- Shows through a relay's roof whether its armature has pulled in; must be seen at a glance from above.
- Datum: the indicator's pivot line on the relay's centreline; x rearwards, z up.
- Bearings: two walls, each up to 1.5 mm thick, centred 2.8 mm each side, with slots 1.8 mm wide, open at the top.
- Drive: a fork on the armature with a 1.6 mm slot, 5.2 mm wide on the centreline, at x 1.7, z 8.3. It moves 0.63 mm rearwards at pull-in.
- Roof: underside at z 27.6. Clear strip at x 1.2 to 2.4, 11.6 mm long. Nothing may show at rest.
- Ribs of the cover stand 7.7 mm each side, from z 16.6 up.
- Forces are tiny, but friction works against the magnet. Live contacts lie close by: V-0.
- 500,000 a year.

The drive gives 0.63 mm and the strip is 1.2 mm wide, so the movement has to be enlarged. With the drive 8.3 mm above the pivot and the flag 26 mm above it, the top moves 0.63 x 26 / 8.3 = 2 mm. The flag is 1.6 mm thick, with its rear face at x 0.6: at rest it stops 0.6 mm short of the strip. It needs that distance, because the bar has 0.1 mm of play each way in the fork, and the journals have as much in their slots. Together they can carry the flag 0.2 x 26 / 8.3 - 0.1 = 0.5 mm rearwards. A flag 2 mm thick would stop only 0.2 mm short, and a sliver of 0.3 mm could show at rest, where nothing may. Pulled in, the flag spans x 1 to 2.6 and covers the strip, or at least two thirds of it with all the play against it.

It is a light frame, with two legs about 1.4 mm wide joined by the flag, so the fork and the bearings fit between them. A 1.4 mm bar across the legs runs in the fork.

The journals are 1.6 mm and drop into the open slots. Shoulders of 2.2 mm on both sides of each bearing keep the frame central. The flag ends 0.6 mm under the roof, which stops the axle from climbing out.

Orange V-0 nylon suits it: bright, tough in thin legs, and easy-running without grease. The mould parts through the axle and needs no slides.

CAD program (FreeCAD, mm):

```python
"""Indicator."""

import FreeCAD as App
import Part
from FreeCAD import Vector

SIDES = (1, -1)
HINGE_X, HINGE_Z, SWING = -6, 67.2, 3.1
DRIVE_X = -5.5
DRIVE_Z = -11.7
DRIVE_D = 1.4
REST = App.Placement(Vector(HINGE_X, 0, HINGE_Z), App.Rotation(Vector(0, 1, 0), SWING))
AXLE_X, AXLE_Z, AXLE_D, AXLE_Y, JOURNAL_D, BEARING_Y = -13.8, 47.5, 2.2, 12.7, 1.6, (2.2, 3.4)
LEG_Y = (5.3, 6.7)
FLAG_Z = (25.2, 27)
DRIVE_AT = REST.multVec(Vector(DRIVE_X, 0, DRIVE_Z))
BAR_X, BAR_Z = DRIVE_AT.x - AXLE_X, DRIVE_AT.z - AXLE_Z
LEG_W, LEG_MID = LEG_Y[1] - LEG_Y[0], (LEG_Y[0] + LEG_Y[1]) / 2
INNER_R, OUTER_R = 1.5, 0.5


def rod(diameter, y0, y1, x=0, z=0):
    """Cylinder along y, from y0 to y1."""
    return Part.makeCylinder(diameter / 2, y1 - y0, Vector(x, y0, z), Vector(0, 1, 0))


def rounded(box, radius):
    """Box with its edges along x rounded, where they lie above z = 0."""
    edges = [
        e for e in box.Edges
        if abs(e.tangentAt(e.FirstParameter).x) > 0.9 and e.CenterOfMass.z > 0.001
    ]
    return box.makeFillet(radius, edges)


# axle: a thin journal with thicker lengths between and outside the bearings
axle = [
    rod(JOURNAL_D, -AXLE_Y, AXLE_Y),
    rod(AXLE_D, -(BEARING_Y[0] - 0.25), BEARING_Y[0] - 0.25),
    rod(AXLE_D, BEARING_Y[1] + 0.25, AXLE_Y),
    rod(AXLE_D, -AXLE_Y, -(BEARING_Y[1] + 0.25)),
]

# legs, joined at the top
inner, outer = LEG_Y
under, top = FLAG_Z[0] - 0.6, FLAG_Z[1]
frame = rounded(Part.makeBox(1.2, 2 * outer, top, Vector(-1, -outer, 0)), OUTER_R)
opening = rounded(Part.makeBox(3.2, 2 * inner, under + 1, Vector(-2, -inner, -1)), INNER_R)
frame = frame.cut(opening)

# flag: its rear face stays short of the roof's clear strip at rest, with all the play against it
pad = rounded(
    Part.makeBox(0.4, 2 * outer, FLAG_Z[1] - FLAG_Z[0], Vector(0.2, -outer, FLAG_Z[0])), OUTER_R
)

# drive bar between two lugs on the legs
lugs = [
    Part.makeBox(BAR_X + 0.9 - 0.2, LEG_W, 2.4, Vector(0.2, s * LEG_MID - LEG_W / 2, BAR_Z - 1.2))
    for s in SIDES
]
bar = rod(DRIVE_D, -LEG_Y[0], LEG_Y[0], BAR_X, BAR_Z)

result = axle[0].multiFuse(axle[1:] + [frame, pad] + lugs + [bar]).removeSplitter()
Part.show(result)
```
